We want a soft pad for the corners of a 92 mm fan, where it is pulled against the edges of thin aluminium fins. It stops rattle, and its grip on the fins carries the fan's weight: 0.9 N on four pads, each pressed on with 2 N.

Datum: centre of the fan's corner hole, on the flange's outer face. The hole is 4.4 mm wide, and a 1 mm wire hook must pass through it freely. The flange is 4.4 mm thick, and its corner ends 3.6 mm outside the datum both ways, with a radius of 3.1 mm. It has two more holes, 2.5 mm in diameter, at (−1, −6) and (−6, −1), minus being inward.

The fan must stand 1 mm off the fins. Beside the fan a wire runs past, so stay within 5.3 mm outward of the datum. The pad is pushed on by hand, without glue, and must stay on when the fan is handled. Air reaches about 50 °C. Sixteen go into each cooler, on both faces of two fans: 320,000 a year.

Silicone grips metal edges, damps, and stays soft in warm air. At 320,000 a year it is compression moulded in a shut tool.

The plate is 1 mm thick, which sets the distance to the fins. It reaches 8 mm inward, far enough to cover both peg holes, and its inner corner is cut off. A 6.2 mm hole leaves the fan's own hole open for the hook.

Two things hold it without glue. A skirt, 1.4 mm thick and as deep as the flange, wraps the corner and ends 5 mm from the datum, clear of the wire. Two pegs of 2.4 mm pass through the flange, and their 3.4 mm heads spring open behind it. The heads have rounded noses to find their holes, and are soft enough to strip out of the mould.

CAD program (FreeCAD, mm):

```python
"""Corner pad."""

import math

import FreeCAD as App
import Part
from FreeCAD import Vector

FAN = 91.5
FLANGE_T = 4.4
PAD_T, PAD_OUT, PAD_IN, PAD_CUT, PAD_R, PAD_HOLE, SKIRT_T = 1, 5, 8, 5.2, 4.5, 6.2, 1.4
PAD_EDGE = 0.6
PEGS, PEG_D, PEG_HEAD, PEG_HEAD_H = [(-1, -6), (-6, -1)], 2.4, 3.4, 1.6


def uprights(shape):
    """Vertical edges, sorted from the inner corner to the outer one."""
    edges = [e for e in shape.Edges if e.BoundBox.ZLength > FLANGE_T / 2]
    return sorted(edges, key=lambda e: e.CenterOfMass.x + e.CenterOfMass.y)


nose = -FLANGE_T - PEG_HEAD_H
round_r = PEG_D / 2
round_x = PEG_HEAD / 2 - round_r
outline = Part.makePolygon([
    Vector(round_x, 0, nose),
    Vector(0, 0, nose),
    Vector(0, 0, 0),
    Vector(PEG_D / 2, 0, 0),
    Vector(PEG_D / 2, 0, -FLANGE_T),
    Vector(PEG_HEAD / 2, 0, -FLANGE_T),
    Vector(PEG_HEAD / 2, 0, nose + round_r),
])
nose_arc = Part.Arc(
    Vector(PEG_HEAD / 2, 0, nose + round_r),
    Vector(round_x + round_r * math.sqrt(0.5), 0, nose + round_r - round_r * math.sqrt(0.5)),
    Vector(round_x, 0, nose),
).toShape()
profile = Part.Face(Part.Wire(outline.Edges + [nose_arc]))
peg = profile.revolve(Vector(0, 0, 0), Vector(0, 0, 1), 360)

plate = [(PAD_OUT, PAD_OUT), (-PAD_IN, PAD_OUT), (-PAD_IN, PAD_CUT - PAD_IN), (PAD_CUT - PAD_IN, -PAD_IN), (PAD_OUT, -PAD_IN)]
points = [Vector(x, y, -FLANGE_T) for x, y in plate]
pad = Part.Face(Part.makePolygon(points + points[:1])).extrude(Vector(0, 0, FLANGE_T + PAD_T))
pad = pad.makeFillet(PAD_R, uprights(pad)[-1:])
pad = pad.makeFillet(PAD_T, uprights(pad)[:2])
pad = pad.makeFillet(PAD_EDGE, [e for e in pad.Edges if e.CenterOfMass.z > PAD_T - 0.01])

fan_corner = PAD_OUT - SKIRT_T - FAN
fan = Part.makeBox(FAN, FAN, FLANGE_T, Vector(fan_corner, fan_corner, -FLANGE_T))
fan = fan.makeFillet(PAD_R - SKIRT_T, uprights(fan))

hole = Part.makeCylinder(PAD_HOLE / 2, FLANGE_T + 2 * PAD_T, Vector(0, 0, -FLANGE_T))
pad = pad.cut(fan).cut(hole)
pad = pad.multiFuse([peg.translated(Vector(x, y, 0)) for x, y in PEGS])

result = pad.removeSplitter()
Part.show(result)
```
